An air filter canister hangs on the end of a vacuum pump's tank, and a short hollow piece carries it and leads its air in. Distances are from the machined pad on the tank's end.

- Tank port: female G1 1/2, 17 mm deep.
- Outer end: takes a reducing bush, male G1 1/4, with 13 mm of thread.
- The canister's axis lies 48 mm beyond this part's outer end. Its toggle clips reach 58 mm from that axis, and fingers need at least 35 mm between clips and pad.
- Someone may lean on the canister with 300 N.
- About 9 m³/h of air at room pressure, no shocks.
- Indoors, oily hands, tank at up to 100 °C.
- 400 a year.

Finger room sets the length: 35 + 58 - 48 = 45 mm at least. I make the free part 51 mm long, which leaves 41 mm behind the clips.

Thick-walled steel tube of 48.3 mm with a 35.7 mm bore is almost at size for both threads, so turning takes little off. One end is turned for G1 1/2 over 16 mm, which is 1 mm shorter than the port's own thread. The other is bored 20 mm deep for G1 1/4, more than the bush needs. Reliefs 4 mm long, within these lengths, let both threads run out, which leaves 12 mm of thread in the tank and 16 mm for the bush. The tube's shoulder overlaps the pad by only 0.25 mm, so the thread has to carry the load.

The weakest place under a lean is the outer relief, 44.6 mm across. With the load on the far clip, 51 + 48 + 58 = 157 mm from the pad, 300 N x 157 mm / 5,130 mm³ gives 9 N/mm², so steel S235 is ample. The wall round the inner thread is still 3.2 mm. Paint protects the outside, and thread sealant closes the joint.

CAD program (build123d, mm):

```python
"""Ballast socket. Tube 48.3: ISO 228 G1 1/2 into the tank, G1 1/4 for the reducer."""

from build123d import *

G114 = (41.91, 2.309)
G112 = (47.8, 2.309)
PIPE_THREAD_L = 16
PIPE_RELIEF = 4
SOCKET_TUBE = (48.3, 35.7)
SOCKET_L = 51
SOCKET_DEPTH = 20
Z = Vector(0, 0, 1)
UP = (Align.CENTER, Align.CENTER, Align.MIN)
CUT = Mode.SUBTRACT


def facing(point, way, x_dir=None):
    """The place at a point whose z points along way."""
    return Plane(origin=point, x_dir=x_dir, z_dir=way).location


def bosses(points, way, d, length, mode=Mode.ADD):
    with Locations(*[facing(p, way) for p in points]):
        Cylinder(d / 2, length, align=UP, mode=mode)


def holes(points, way, d, depth):
    bosses(points, way, d, depth, CUT)


def figure(*corners):
    """A polygon; a third number at a corner is its radius."""
    with BuildSketch() as outline:
        Polygon(*[c[:2] for c in corners], align=None)
        for u, v, r in [c for c in corners if len(c) == 3]:
            fillet(outline.vertices().sort_by_distance((u, v, 0))[0], r)
    return outline.sketch


def turned(*corners, at=(0, 0, 0), mode=Mode.ADD):
    """Revolves (radius, z) corners about an upright axis."""
    revolve(Pos(at) * (Plane.XZ * figure(*corners)), Axis(at, Z), mode=mode)


def sleeve(bore, d, length):
    with BuildPart() as part:
        Cylinder(d / 2, length, align=UP)
        Cylinder(bore / 2, length, align=UP, mode=CUT)
    return part.part


def pipe_end(size, tube):
    """Radius and z of a tube's male thread, from its end to the shoulder at z = 0."""
    return [(size[0] / 2 - 1.5, -PIPE_THREAD_L), (size[0] / 2, 1.5 - PIPE_THREAD_L), (size[0] / 2, 0), (tube[0] / 2, 0)]


def pipe_mouth(tube, length):
    return [(tube[0] / 2 - 0.5, length), (tube[0] / 2, length - 0.5)]


def relief_d(size):
    return round(size[0] - 1.4 * size[1], 1)


def threaded_pipe(size, tube, length):
    outside, bore = tube
    with BuildPart() as part:
        turned(*pipe_end(size, tube), *reversed(pipe_mouth(tube, length)), (bore / 2, length), (bore / 2, -PIPE_THREAD_L))
        add(Pos(0, 0, -PIPE_RELIEF) * sleeve(relief_d(size), outside, PIPE_RELIEF), mode=CUT)
    return part.part


SOCKET_RELIEF_D = G114[0] + 0.4

with BuildPart() as part:
    add(threaded_pipe(G112, SOCKET_TUBE, SOCKET_L))
    holes([(0, 0, SOCKET_L)], -Z, G114[0], SOCKET_DEPTH)
    holes([(0, 0, SOCKET_L - SOCKET_DEPTH)], Z, SOCKET_RELIEF_D, PIPE_RELIEF)

result = part.part
```
